Each AA cell in a toy's handset needs a sprung contact that joins it to the circuit board. Datum: centre of a 1.5 mm plated hole, at the board's top face.

- Board 1.6 mm thick; the contact is soldered into this hole.
- The cell's end is 2.85 mm in front of the datum, its axis 2.6 mm above the board. Cells are IEC LR6, drawn 50.3 mm long, and vary in length. A like leaf presses the cell's other end, so the two share the difference.
- Either pole may face the contact: a nub about 5 mm across or a flat end.
- A plastic wall stands 0.4 mm behind the datum, and the case's roof at least 12 mm above the board.
- Cells are put in from the side opposite the roof, sliding past the contact.
- Current 0.1 A running, 0.4 A with the motor stalled.
- 12,000 a year.

There is under 3 mm between hole and cell, too little for a straight spring with useful travel. So the leaf is folded. It rises 9.8 mm from the board, turns over under the roof and comes down again toward the cell, leaning out 16 degrees. Both legs bend, which gives travel in little depth.

Unloaded, it reaches 1 mm past the cell's nominal end, so a short cell is still pressed. The wall behind backs the rising leg. Past the contact point the end turns back by 52 degrees, as a ramp for the cell sliding in.

The strip is phosphor bronze, 0.3 mm thick, which is springy, conducts well and solders. It is stamped, bent and nickel-plated; 12,000 a year suits a press tool. At 5 mm wide the leaf covers the nub and works on either pole. A 1.2 mm tab, 2.6 mm long, passes through the board with 1 mm left for the solder.

The part in CadQuery (millimetres):

```python
"""Cell contact. z counts from the handset's underside, and the cell lies toward +y.
The datum, the hole's centre at the board's top face, is at (0, 0.15, 6.1)."""

import math
import cadquery as cq

SEAM = 4.5
CELL_Z = 8.7
STRIP_T, LEAF_W, LEAF_BEND_R, LEAF_REACH = 0.3, 5, 0.6, 3               # cell contacts
LEAF_PRELOAD = 1                # how far a cell presses each leaf back: 1 N on the shortest LR6, 3.3 N on the longest
LEAF_TOP, LEAF_TAIL, LEAF_LEAN, LEAF_TURN = 15.9, 2.2, 16, 52
TAB_W = 1.2
TAB_L = 2.6
BOARD_T = 1.6
BOARD_TOP = SEAM + BOARD_T


def polar(r, degrees):
    return r * math.cos(math.radians(degrees)), r * math.sin(math.radians(degrees))


def leaf_runs(foot_z):
    """A contact leaf from its foot: (straight length, angle of the bend after it).
    It rises, folds over, leans out to the cell's axis and turns back as a lead-in."""
    r = LEAF_BEND_R + STRIP_T / 2
    second = 90 - LEAF_LEAN
    sin, cos = math.sin(math.radians(LEAF_LEAN)), math.cos(math.radians(LEAF_LEAN))
    slant = (LEAF_TOP - STRIP_T / 2 - r * (1 - sin) - r * sin - CELL_Z) / cos
    crown = LEAF_REACH + LEAF_PRELOAD - STRIP_T - r - r * cos - slant * sin - r * (1 - cos)
    return [(LEAF_TOP - STRIP_T / 2 - r - foot_z, 90), (crown, second), (slant, LEAF_TURN), (LEAF_TAIL, 0)]


def leaf_section(foot_z):
    """The leaf seen from the side, as (y, z); its back lies at y = 0."""
    r = LEAF_BEND_R + STRIP_T / 2

    def shift(point, distance, degrees):
        dy, dz = polar(distance, degrees)
        return point[0] + dy, point[1] + dz

    # the strip's middle line: each straight's end, then the middle and end of its bend
    at, heading = (STRIP_T / 2, foot_z), 90
    stations = [(at, heading)]
    for length, angle in leaf_runs(foot_z):
        at = shift(at, length, heading)
        stations.append((at, heading))
        if angle:
            centre = shift(at, r, heading - 90)
            for turn in (angle / 2, angle):
                stations.append((shift(centre, r, heading + 90 - turn), heading - turn))
            at, heading = stations[-1]

    outer = [shift(p, STRIP_T / 2, a + 90) for p, a in stations]
    inner = [shift(p, STRIP_T / 2, a - 90) for p, a in reversed(stations)]

    section = cq.Workplane("YZ").moveTo(*outer[0])
    for side in (outer, inner):
        if side is inner:
            section = section.lineTo(*side[0])
        section = section.lineTo(*side[1])
        for i in range(2, len(side), 3):
            section = section.threePointArc(side[i], side[i + 1]).lineTo(*side[i + 2])
    return section.close()


leaf = leaf_section(BOARD_TOP).extrude(LEAF_W / 2, both=True)
tab = (
    cq.Workplane("XY", origin=(0, STRIP_T / 2, BOARD_TOP - TAB_L))
    .box(TAB_W, STRIP_T, TAB_L, centered=(True, True, False))
)

result = leaf.union(tab)
```
